The elbow of a robot arm hangs between two ears of the upper arm. A reducer carries it on the left; on the right it needs a second support, which is this part.

Measure from the ear's outer face, inward, on the elbow axis. The ear is 5 mm thick, with a 70 mm bore and four M4 threads on a 79 mm circle at 45 degrees. A ball bearing, 50 x 65 x 7, lies from 6 to 13 mm deep, in the elbow housing. The housing is in place before this part goes in.

A cable harness runs through the middle and needs 40 mm. A stop lug, 10 mm wide on a 40.5 mm radius, lies in a slot of the ear at the top and must be held against 2.2 kN. It has three M4 threads on that radius, one at the very top and one 11.33 degrees to either side. Two 10 mm cover bosses stand outside the ear at (-22, 40) and (44, 12). A 3 mm pin, which sets the elbow to zero, is put in from outside through the ear at (9.8, -39.3). Allow 2 kN radial load. Yearly need: 1,500.

Everything here is round and shares one axis, so the hub is turned from C45 bar, then drilled.

The bearing's inner ring is pressed on a 50.005 mm seat, 7 mm long, against a 53 mm collar. Because the ear's bore is 70 mm and the bearing only 65, hub and bearing go in together from outside. A 69.99 mm step then centres the hub in the ear.

The bore is 44 mm, which clears the harness and leaves a 3 mm wall under the bearing. The load acts only 3.5 mm from the collar, so that wall is ample.

A 90 mm flange, 5 mm thick, carries four holes for the ear's screws and three more for M4 screws into the stop lug. A further hole lets a zeroing pin through. The cover's bosses would foul the rim, so two 13 mm notches are milled there. Edges are tumbled, as the harness moves against them, and the hub is blackened.

The model, in CadQuery:

```python
"""Support hub of the elbow, joint J3.

z starts at the inner end of the bearing seat, 13 mm deep in the brief's measure, and runs outward: the ear's outer face lies at z = 13.
x and y are as seen from outside the ear, with y to the top.
"""

import math
import cadquery as cq

UPPER_ARM = 250
LEAD_IN = 0.3
CLEAR = {2.5: 2.9, 3: 3.4, 4: 4.5, 5: 5.5, 6: 6.6, 10: 11}
BOSS = 10


def polar(radius, angle):
    return radius * math.cos(math.radians(angle)), radius * math.sin(math.radians(angle))


def spaced(count, first=0):
    return tuple(first + 360 * k / count for k in range(count))


def circle_of(diameter, angles):
    return [polar(diameter / 2, a) for a in angles]


STOP_3 = {"radius": 40.5, "bearing": 90, "sweep": 34, "screw": 4, "count": 3}


def lug_spots(stop, bearing):
    return circle_of(2 * stop["radius"], [bearing + stop["sweep"] * ((k + 0.5) / stop["count"] - 0.5) for k in range(stop["count"])])


EAR_BORE = 70
J3_ZERO = (40.5, 284)
CABLE_COVER_TAPS = [(-22, 290), (44, 262)]
J3_SUPPORT_TAPS = circle_of(79, spaced(4, 45))


def hub_holes(taps, stop):
    """The holes in the flange of a support hub, for its own screws and for those of the stop lug."""
    return taps + lug_spots(stop, stop["bearing"])


seat_r, shoulder_r, ear_r, flange_r = 50.005 / 2, 53 / 2, (EAR_BORE - 0.01) / 2, 90 / 2
bore_r = 44 / 2
height = 18

# Points (r, z), with a chamfer on every edge that stands out
profile = [
    (seat_r - LEAD_IN, 0), (seat_r, LEAD_IN), (seat_r, 7),
    (shoulder_r - LEAD_IN, 7), (shoulder_r, 7 + LEAD_IN), (shoulder_r, 8),
    (ear_r - LEAD_IN, 8), (ear_r, 8 + LEAD_IN), (ear_r, 13),
    (flange_r - LEAD_IN, 13), (flange_r, 13 + LEAD_IN),
    (flange_r, height - LEAD_IN), (flange_r - LEAD_IN, height),
    (bore_r + LEAD_IN, height), (bore_r, height - LEAD_IN),
    (bore_r, LEAD_IN), (bore_r + LEAD_IN, 0),
]

result = (
    cq.Workplane("XZ")
    .polyline(profile)
    .close()
    .revolve(360, (0, 0, 0), (0, 1, 0))
    # Pockets for the bosses of the cable cover
    .faces(">Z")
    .workplane(origin=(0, 0, height))
    .pushPoints([(x, z - UPPER_ARM) for x, z in CABLE_COVER_TAPS])
    .hole(BOSS + 3, 5.5)
    # Screw holes and the hole for the zero mark
    .faces(">Z")
    .workplane(origin=(0, 0, height))
    .pushPoints(hub_holes(J3_SUPPORT_TAPS, STOP_3) + [polar(*J3_ZERO)])
    .hole(CLEAR[STOP_3["screw"]], 6)
)
```
